A chiller's condenser stands between a cabinet's floor and its deck. A plate at each end has to carry its tubes and close the side of the space between fins and rear wall, so that the fan draws only through the fins.

Datum: the floor, and the upright plane midway between the two rows of tubes.
- Floor and deck are 494 mm apart.
- There are 36 copper tubes of 8 mm, alternately 10.8 mm behind and 10.8 ahead of the plane. The first is 27.75 mm above the floor, and each next one 12.5 higher. They are expanded in place.
- The fins are 44 mm deep, centred on the plane.
- The rear wall's inner face is 90.5 mm behind the plane.
- The condenser weighs about 3 kg and runs hot and damp.
- It is screwed in from below the floor and from above the deck. Each plate has two M6 screws at its foot and two at its head, 3 and 27 mm ahead of the plane. Seen from behind, they are 14 mm to the left of the plate's right face, at both ends of the condenser.
- Both ends use the same part: 800 a year.

One folded plate can be tube sheet, post and air baffle at once. I use 1.5 mm galvanised sheet, which needs no coating in the damp, laser-cut with all 36 holes so that their pitch matches the fins.

The holes are 8.2 mm, and the tubes are swaged out into them, so they need no other fixing. Holes of 8 mm would give an 8 mm tube no play to slide in before it is swaged. Neighbouring holes are 25 mm apart, which leaves 16.8 mm of metal between them. The tubes have to slide through the fins too, so I ask the fins' designer for holes of 8.2 mm as well.

The plate is 122 mm wide. It runs from 38 mm ahead of the tubes' middle plane to 84 behind it, and so stops 6.5 mm short of the rear wall. That slit leaks a little air, but the wall can be fitted without scraping.

Flanges 24 mm deep at top and bottom meet deck and floor. They are only 46 mm wide and sit at the front, beside the tubes. Each has two 8.7 mm holes for M6 clinch nuts, as the screws come from outside. Beside the flanges the plate is cut back by 4 mm at each end.

The part in build123d (millimetres):

```python
"""Condenser cheek. Tube sheet, and side of the fan's plenum, from floor to deck.
The floor is z = 0; the plane midway between the rows of tubes is x = -338, and the rear wall lies toward -x."""

from math import cos, radians, tan
from build123d import *

WALL = 1.5
BASE_T = 2.5
CLINCH = {4: (5.4, 7.9, 2), 5: (6.4, 8.7, 2), 6: (8.7, 11, 4)}  # hole, body, height
BASE_Z = 72
DECK_Z = 570
FLOOR_Z = BASE_Z + BASE_T
TUBE_D = 8
TUBE_HOLE = 8.2  # the tubes slide in, and are then swaged out to fill it
TUBE_PITCH = 25
TUBES = 36
CONDENSER_X = -338
CONDENSER_Z = 96
CHEEK_X = (-422, -300)
CHEEK_FLANGE = 24
CHEEK_HOLES = [(x, 14) for x in (-335, -311)]
ROW_OFFSET = TUBE_PITCH * cos(radians(30)) / 2
TUBE_AT = [(CONDENSER_X - ROW_OFFSET * (-1) ** k, CONDENSER_Z + TUBE_PITCH * (k + 0.5) / 2) for k in range(TUBES)]
CUT = Mode.SUBTRACT


def across(x=None, y=None, z=None):
    """A plane square to one axis. Its points are (y, z), (x, z) or (x, y); it faces +x, -y or +z."""
    return Plane.YZ.offset(x) if x is not None else Plane.XZ.offset(-y) if y is not None else Plane.XY.offset(z)


def pad(size, span, at=((0, 0),), r=0, on=Plane.XY, mode=Mode.ADD):
    """Rectangles with corner radius r, between two heights over a plane."""
    with BuildSketch(on.offset(span[0])) as sketch:
        with Locations(*at):
            RectangleRounded(size[0], size[1], r) if r else Rectangle(size[0], size[1])
    extrude(sketch.sketch, span[1] - span[0], dir=on.z_dir, mode=mode)


def boss(d, span, at=((0, 0),), on=Plane.XY, mode=Mode.ADD):
    with BuildSketch(on.offset(span[0])) as sketch:
        with Locations(*at):
            Circle(d / 2)
    extrude(sketch.sketch, span[1] - span[0], dir=on.z_dir, mode=mode)


def bore(d, span, at=((0, 0),), on=Plane.XY):
    boss(d, span, at, on, CUT)


def pierce(d, at, on=Plane.XY):
    """Round holes through the sheet that lies at a plane."""
    bore(d, (-3, 3), at, on)


def rounded(points, radii):
    """Lines through the points, with an arc at each corner."""
    points = [Vector(p) for p in points]
    edges, here = [], points[0]
    for before, corner, after, r in zip(points, points[1:], points[2:], radii):
        come, go = (corner - before).normalized(), (after - corner).normalized()
        half = radians(come.get_angle(go)) / 2
        start, end = corner - come * r * tan(half), corner + go * r * tan(half)
        if (start - here).length > 1e-6:
            edges.append(Edge.make_line(here, start))
        if r:
            edges.append(Edge.make_three_point_arc(start, corner + (go - come).normalized() * r * (1 / cos(half) - 1), end))
        here = end
    return edges + [Edge.make_line(here, points[-1])]


def beside(before, corner, after, gap):
    """The corner of a line that runs a gap to the right of this one."""
    normals = [Vector(way.Y, -way.X).normalized() for way in (Vector(corner) - Vector(before), Vector(after) - Vector(corner)) if way.length]
    return Vector(corner) + (normals[0] + normals[-1]) * gap / (1 + normals[0].dot(normals[-1]))


def folded(path, t, span, on=Plane.XY):
    """Sheet of thickness t folded along a path, the metal to its right."""
    back = [beside(*three, t) for three in zip(path[:1] + path, path, path[1:] + path[-1:])]
    outer = [(Vector(b) - Vector(a)).cross(Vector(c) - Vector(b)).Z < 0 for a, b, c in zip(path, path[1:], path[2:])]
    edges = rounded(path, [2 * t if o else t for o in outer]) + rounded(back, [t if o else 2 * t for o in outer])
    face = Face(Wire(edges + [Edge.make_line(path[0], back[0]), Edge.make_line(path[-1], back[-1])]))
    extrude(on.offset(span[0]) * face, span[1] - span[0], dir=on.z_dir)


height = DECK_Z - WALL - FLOOR_Z
with BuildPart() as piece:
    folded([(CHEEK_FLANGE, 0), (0, 0), (0, height), (CHEEK_FLANGE, height)], WALL, (CHEEK_HOLES[0][0] - 11, CHEEK_X[1]), Plane.YZ)
    pad((CHEEK_X[1] - CHEEK_X[0], height - 8), (-WALL, 0), [(sum(CHEEK_X) / 2, height / 2)], on=Plane.XZ)
    pierce(TUBE_HOLE, [(x, z - FLOOR_Z) for x, z in TUBE_AT], Plane.XZ)
    for level in (0, height):
        pierce(CLINCH[6][0], CHEEK_HOLES, across(z=level))

result = piece.part
```
